A circuit board sits at the back end of a robot's forearm, behind the elbow, and needs a removable enclosure. The place is exposed: rain, mud, hosing, and knocks when the arm folds near door frames.

The board stands on posts behind a round collar that belongs to the forearm. From the collar's open end, going rearward, the board lies at 12 to 13.6 mm and its screw heads end at 16.6 mm. It is 57 mm across and central. The collar is 59.95 mm outside. It has three M3 threads pointing outward, right through its 3 mm wall, 120° apart, 6 mm forward of its open end. A cable enters the collar's side further on, so cover no more than 25 mm of it.

The enclosure goes on last, over the plugged-in board. Per year: 100.

Knocks and water both ask for a closed cup with no seam, so I turn it from solid 6061 bar; 100 a year wouldn't repay a drawing tool.

The 60 mm bore slides over the collar with 0.05 mm of play, narrow enough for a film of sealant, and clears the board by 1.5 mm all round. It overlaps the collar by 12 mm, well short of the cable. Three 3.4 mm holes, 6 mm from the rim, take M3 screws from the side, so they can be reached with the can in place. The collar's threads are open to the inside, and the film in the joint doesn't surely stop water that follows a screw. Each screw therefore goes in with the joint's sealant on its thread and under its head. Screws and joint get fresh sealant whenever the can has been off.

The wall is 3 mm. A 5 mm chamfer round the closed end takes the sharp corner off where it meets door frames. To keep metal behind that chamfer the floor is 4.5 mm thick, which leaves 1.8 mm at the inner corner. Overall length is 38 mm, which leaves 4.9 mm between the board's screw heads and the floor. In a can of 76 mm the floor would lie 42.9 mm behind the heads with nothing between, and the extra length would only catch more knocks.

The model, in build123d:

```python
"""Tail can. z runs forward along the forearm from the elbow's axis; the collar's open end lies at z = -106 (NECK_END)."""

import math
from build123d import *

EDGE = 0.3  # broken edge of turned pieces
CLEARANCE = {2.5: 2.9, 3: 3.4, 4: 4.5, 5: 5.5, 6: 6.6, 8: 9}
DOWN = (0, 0, -1)
ON_FACE = (Align.CENTER, Align.CENTER, Align.MIN)
NECK_D = 60
NECK_END = -106
CAN_D, CAN_FROM, CAN_TO = 66, -94, -132  # the floor stays 4.9 clear of the board's screw heads


def polar(r, angle):
    return r * math.cos(math.radians(angle)), r * math.sin(math.radians(angle))


def half_section(*corners):
    """Half the section of a turned piece from (diameter, z) corners. Outer corners are broken by EDGE, or by a third number."""
    spots = [Vector(c[0] / 2, c[1]) for c in corners]
    sense = sum(a.cross(b).Z for a, b in zip(spots, spots[1:] + spots[:1]))
    points = []
    for k, (spot, corner) in enumerate(zip(spots, corners)):
        back, on = (spots[k - 1] - spot).normalized(), (spots[(k + 1) % len(spots)] - spot).normalized()
        square_outer = on.cross(back).Z * sense > 0 and abs(back.dot(on)) < 0.01 and spot.X > 0
        size = corner[2] if len(corner) > 2 else EDGE * square_outer
        points += [spot + back * size, spot + on * size] if size else [spot]
    return Face(Wire.make_polygon([(p.X, 0, p.Y) for p in points]))


def holes(d, depth, points, along=DOWN, lead_in=0):
    with Locations(*[Plane(point, z_dir=along) for point in points]):
        Cylinder(d / 2, depth, align=ON_FACE, mode=Mode.SUBTRACT)
        if lead_in:
            Cone(d / 2 + lead_in, d / 2, lead_in, align=ON_FACE, mode=Mode.SUBTRACT)


def radial_holes(d, depth, r, z, angles):
    for angle in angles:
        holes(d, depth, [(*polar(r, angle), z)], (*polar(-1, angle), 0))


CAN_SCREWS, CAN_SCREW_Z = [0, 120, 240], (CAN_FROM + NECK_END) / 2

with BuildPart() as can:
    revolve(half_section((0, CAN_TO), (CAN_D, CAN_TO, 5), (CAN_D, CAN_FROM, 1), (NECK_D, CAN_FROM), (NECK_D, CAN_TO + 4.5), (0, CAN_TO + 4.5)))
    radial_holes(CLEARANCE[3], 4, CAN_D / 2, CAN_SCREW_Z, CAN_SCREWS)  # sealant on the screws' threads and under their heads

result = can.part
```
